The folded hood of a spin coater's housing is open at both ends, and this part closes the right-hand one, 200 times a year. In side view, as y/z in mm from the hood's front foot, the outer skin of its 1.5 mm mild steel runs through 0/0, 0/106, 103/156.2, 103/185, 420/185 and 420/0, with outside radii of 4, or 2.5 in the inward corner at 103/156.2. The part joins the hood's edge, stands on a flat floor at z 0, carries a 40 mm long mild steel lug at y 188 and four stick-on cable mounts on its inner side, conducts earth current, takes 75 N when someone leans on the deck with 150 N, and meets gloved hands and acetone.

A flat plate closes the hood, so I laser-cut it from S235, which welds to the hood's mild steel and carries the earth without a separate strap.

Its outline repeats the hood's outer skin, radii included. The whole 1.5 mm edge of the hood then lies against the plate, and the weld can be dressed flush.

The load does not set the thickness: 75 N over the 317 × 3 mm below the deck is 0.08 MPa. The edge does. Hands meet it, so I round it on the mill to 3 mm, and that takes a plate 3 mm thick. At the 4 mm corners this rounding still leaves a 1 mm radius on the outer face, so it runs round them without ending in a point.

There are no holes, since nothing has to pass through this side. The inner face stays flat for the lug and the cable mounts. Powder coating follows the welding, as heat would burn it.

The model, in CadQuery:

```python
"""Right cheek, lying on its inner face.

x runs rearward from the middle of the housing's depth, so the hood's front foot is at x -210; y is the height above the floor, and z points out of the housing.
"""

import math
import cadquery as cq

DEPTH = 420
HOUSING_H, FRONT_H = 185, 106
SLOPE, SLOPE_RUN = 26, 103
SHEET_T = 1.5
FOLD_R = 2.5  # inside the hood's folds
CHEEK_T = 3  # as thick as its edge radius
STEP_Y = -DEPTH / 2 + SLOPE_RUN
STEP_H = FRONT_H + SLOPE_RUN * math.tan(math.radians(SLOPE))

# The housing's corners in x and y, from the front foot over the deck to the rear foot
corners = [
    (-DEPTH / 2, 0),
    (-DEPTH / 2, FRONT_H),
    (STEP_Y, STEP_H),
    (STEP_Y, HOUSING_H),
    (DEPTH / 2, HOUSING_H),
    (DEPTH / 2, 0),
]
inner_corner = cq.selectors.NearestToPointSelector((STEP_Y, STEP_H, 0))

cheek = (
    cq.Workplane("XY")
    .polyline(corners)
    .close()
    .extrude(CHEEK_T, both=True)
    .edges("|Z")
    .edges(-inner_corner)
    .fillet(FOLD_R + SHEET_T)
    .edges("|Z")
    .edges(inner_corner)
    .fillet(FOLD_R)
    .faces(">Z")
    .edges()
    .fillet(CHEEK_T)
)

# only the upper half, with the rounded edge, remains
upper_half = cq.Workplane("XY").box(2 * DEPTH, 2 * DEPTH, DEPTH, centered=(True, True, False))
result = cheek.intersect(upper_half)
```
